In an air gripper, one cam on the piston's axis drives two opposed jaws: rising 5 mm it must push each 4 mm outward, and returning it must pull them in. From the cavity floor on which it rests, the cavity is 15 × 28 mm with a cover 13.5 mm up; a 12 mm greased hole with a rubber lip seal leads down to the piston's seat at 15 mm, where an M6 bolt enters by 9.7 mm; and the jaws' soles lie 2.5 mm up, their 40° slopes 13.5 mm off axis at that height, each with a hook 8 mm wide on a 4 mm web, its flange 3.15 to 5.7 mm from the slope. The piston pushes with 754 N and pulls with 686 N, at worst all on one jaw, the jaws lie loose when the cam is dropped in from the front, and 3,000 are needed a year.

The stem is a piston rod and the head a sliding wedge, so one piece of 16MnCr5 serves both. It is turned, its flats and T-slots are milled, and it is case-hardened. The stem is then ground, hard chromed and polished to 11.92 mm for the lip seal.

The head is 26 mm round, cut to 14 mm wide, and clears the cavity all round. At 8 mm high it stops 0.5 mm under the cover when raised.

Each slope has a T-slot with 3 mm lips, a 4.5 mm mouth and 8.4 mm behind. At rest the hook bears on 3.5 × 7.2 mm: 343 / sin 40° = 534 N, or 21 MPa, and twice that if one jaw takes it all. The mouths flare at 20° a side toward the back, so they find the webs of loose jaws.

A 1 mm relief under the head lets its shoulder sit flat on the floor.

The part in CadQuery (millimetres):

```python
"""Cam. Origin on the back of the head; the stem points to -Z."""

from math import cos, radians, sin, tan
import cadquery as cq

PITCH = {3: 0.5, 4: 0.7, 5: 0.8, 6: 1.0}  # ISO metric coarse
DRILL_POINT = 140
MOUTH = 0.2  # chamfer at the mouth of a hole
EDGE = 0.3  # broken edge
LEAD_IN, LEAD_IN_LENGTH = 0.35, 0.6  # 30 degree cone that an O-ring or the rod seal passes
RAMP_ANGLE = 20  # lead-in ramps of the jaw and the cam's tracks
PLAY = 0.08  # greased slides in the body, about 0.05 once coated
BOSS_Z = 21
ROD_D = 12  # one unbroken guide from the seal to the cavity; it shares side loads with the piston's land
CAVITY_Z = 29.5
STROKE = 5  # a full 4 mm at each jaw once the hook's play is taken up
JAW_Z = 32
WEDGE_ANGLE, WEDGE_Y = 40, 13.5  # from the axis; half width at the jaws' soles
LIP_T, TRACK_DEPTH = 3, 6  # below the cam's slope
TRACK_W, TRACK_MOUTH_W = 8.4, 4.5
FLARE_FROM, FLARE_L = -1, 4  # down the slope, where the mouth widens to find the jaw's web
FLARE_W = TRACK_MOUTH_W + 2 * FLARE_L * tan(radians(RAMP_ANGLE))
CAM_D, CAM_W, CAM_H = 26, 14, 8
STEM_D = ROD_D - PLAY
STEM_RELIEF_D, STEM_RELIEF_W = 11.4, 1
STEM_THREAD, STEM_DRILLED = 11.5, 13.5
PISTON_Z = 8.2
HOLLOW_Z = BOSS_Z - STROKE - PISTON_Z
STEM_SEAT_Z = HOLLOW_Z - 1.5
STEM_L = CAVITY_Z - PISTON_Z - STEM_SEAT_Z
BOLT_M = 6


def point_length(d):
    """Height of a drill's point."""
    return d / 2 / tan(radians(DRILL_POINT / 2))


def turned(profile):
    """A solid of revolution about Z from its (radius, height) corners."""
    return cq.Workplane("XZ").polyline(profile).close().revolve(360, (0, 0, 0), (0, 1, 0))


def tapped_hole(m, thread, drilled):
    """The room of a blind tapped hole that runs down from the origin."""
    core, mouth_r = m - PITCH[m], m / 2 + MOUTH
    return turned([(0, 0), (mouth_r, 0), (m / 2, m / 2 - mouth_r), (m / 2, -thread), (core / 2, -thread),
                   (core / 2, -drilled), (0, -drilled - point_length(core))])


def slope_plane(y, z, side=1):
    """The wedge's slope through (0, side * y, z): X across the track, Y down it, Z out of the cam."""
    a = radians(WEDGE_ANGLE)
    return cq.Plane(origin=(0, side * y, z), xDir=(side, 0, 0), normal=(0, side * cos(a), sin(a)))


stem_r = STEM_D / 2
blank = turned([(0, -STEM_L), (stem_r - LEAD_IN, -STEM_L), (stem_r, LEAD_IN_LENGTH - STEM_L),
                (stem_r, -STEM_RELIEF_W), (STEM_RELIEF_D / 2, -STEM_RELIEF_W), (STEM_RELIEF_D / 2, 0),
                (CAM_D / 2 - EDGE, 0), (CAM_D / 2, EDGE), (CAM_D / 2, CAM_H), (0, CAM_H)])
bolt_hole = tapped_hole(BOLT_M, STEM_THREAD, STEM_DRILLED)
cam = (
    blank
    .intersect(cq.Workplane("XY").box(CAM_W, 2 * CAM_D, 2 * CAM_D))
    .cut(bolt_hole.rotate((0, 0, 0), (1, 0, 0), 180).translate((0, 0, -STEM_L)))
)

# Two slopes, each with a T-slot whose mouth flares at the back
for side in (1, -1):
    slope = slope_plane(WEDGE_Y, JAW_Z - CAVITY_Z, side)
    above = cq.Workplane(slope).rect(CAM_D, CAM_D).extrude(CAM_H)
    mouth = cq.Workplane(slope).rect(TRACK_MOUTH_W, CAM_D).extrude(-LIP_T)
    track = (
        cq.Workplane(slope)
        .workplane(offset=-LIP_T)
        .rect(TRACK_W, CAM_D)
        .extrude(-(TRACK_DEPTH - LIP_T))
    )
    flare = (
        cq.Workplane(slope)
        .polyline([(TRACK_MOUTH_W / 2, FLARE_FROM), (FLARE_W / 2, FLARE_FROM + FLARE_L),
                   (-FLARE_W / 2, FLARE_FROM + FLARE_L), (-TRACK_MOUTH_W / 2, FLARE_FROM)])
        .close()
        .extrude(-LIP_T)
    )
    cam = cam.cut(above).cut(mouth).cut(track).cut(flare)

result = cam
```
